The thread brake on a bobbin case is a thin leaf spring, set by one screw that presses it toward the case.

What the screw meets:
- a tapped hole, M1.4 × 0.2, in a wall 1.3 mm thick; a bobbin turns behind it, 0.07 mm away at the closest, and the screw must not touch it;
- the leaf, 0.2 mm thick, with a 1.5 mm hole; its inner face stands 0.2 mm off the wall in the middle setting, and it tilts slightly as it is pressed.

The leaf pushes back with a few newtons. Operators reset the screw often with a small screwdriver, in lint and oil. There is 2.4 mm of room outside the wall, and needle thread sweeps over the head. We need 100,000 a year.

With the leaf pressed flat on the wall, 1.3 mm of shank brings the screw's end about level with the inside, still clear of the bobbin. The shank is therefore 1.5 mm long: 0.2 through the leaf and 1.3 in the thread. In the middle setting 1.1 mm remains in the wall; less the 0.1 mm end chamfer, that is five full turns.

The head is 2.8 mm wide, to give the screwdriver a long slot, but it bears only on a 1.9 mm face close to the shank. Outside that face its underside rises at 10°, so the leaf can tilt without being levered by the rim. The head is 0.5 mm high, and its top edge is rounded R0.2 for the passing thread. The slot is 0.4 wide and 0.25 deep.

Bolt steel 23MnB4 suits cold heading and thread rolling, the quick way to make so small a screw in this number. Hardening protects the slot, and the finish is oiled black.

The part in CadQuery (millimetres):

```python
"""Tension screw."""

from math import radians, tan
import cadquery as cq

THREAD, PITCH = 1.4, 0.2
TENSION_SCREW = (2.8, 1.9, 1.5)  # bears close to its shank, so that the leaf can tilt under it
HEAD_H, HEAD_FILLET, HEAD_CONE, SLOT_W, SLOT_DEEP = 0.5, 0.2, 10, 0.4, 0.25
FAR = 30


def make_screw(head, bearing, length):
    screw = (
        cq.Workplane("XZ")
        .polyline([(0, -length), (THREAD / 2, -length), (THREAD / 2, 0), (bearing / 2, 0),
                   (head / 2, (head - bearing) / 2 * tan(radians(HEAD_CONE))), (head / 2, HEAD_H), (0, HEAD_H)])
        .close()
        .revolve(360, (0, 0, 0), (0, 1, 0))
        .faces(">Z").edges().fillet(HEAD_FILLET)
        .faces("<Z").edges().chamfer(PITCH / 2)
    )
    slot = cq.Workplane("XY", origin=(0, 0, HEAD_H)).box(FAR, SLOT_W, 2 * SLOT_DEEP)
    return screw.cut(slot)


result = make_screw(*TENSION_SCREW)
```
